Each rear wheel of our classroom car has its own shaft, and I'd like you to design it. We need 10,000 a year, cheap enough for a school to replace from a craft shop.

Measured outward from the car's centre line, the shaft carries a pulley hub from 7 to 14 mm, turns dry in a paper tube of 5.5 mm bore from 15 to 135 mm, and carries a wheel hub from 136 to 141.5 mm. Both hubs are pushed on by hand; their bores have ribs that measure 4.8 mm across and crush. The shaft floats 1 mm each way, and must never touch its twin on the other side of the centre line. The storage tray allows 187 mm from the centre line.

It passes 9.6 mN m from pulley to wheel and carries up to 1.7 N at the wheel. Use is indoors and dry.

Stock 5 mm beech dowel suits the tube, with 0.5 mm of play, and crushes the hub ribs by 0.1 mm a side. The torque stresses it by only 9.6 N mm / 24.5 mm³ = 0.4 MPa, so strength decides nothing. A steel rod would weigh about 25 g where beech weighs 2 g, and a school can saw dowel itself.

I cut it 160 mm long. The inner end stands 2 mm from the centre line, so two shafts that both float inwards still keep 2 mm apart. The outer end reaches 162 mm, which is 20.5 mm past the wheel hub and well inside the storage tray.

Both ends taper over 4 mm to 4.2 mm, so they enter the 4.8 mm ribs without shaving them. The pulley hub starts 5 mm from the inner end, clear of the taper, and grips full-size wood along its whole length.

The part in CadQuery (millimetres):

```python
"""Half axle. z runs outward from its inner end, which stands 2 mm from the car's centre line."""

import cadquery as cq

DOWEL_D = 5
REAR_ROD = 160
TAPER_L = 4
TIP_D = 4.2

length = REAR_ROD

rod = (
    cq.Workplane("XZ")
    .polyline([(0, 0), (TIP_D / 2, 0), (DOWEL_D / 2, TAPER_L), (DOWEL_D / 2, length - TAPER_L), (TIP_D / 2, length), (0, length)])
    .close()
    .revolve(360, (0, 0, 0), (0, 1, 0))
)

result = rod
```
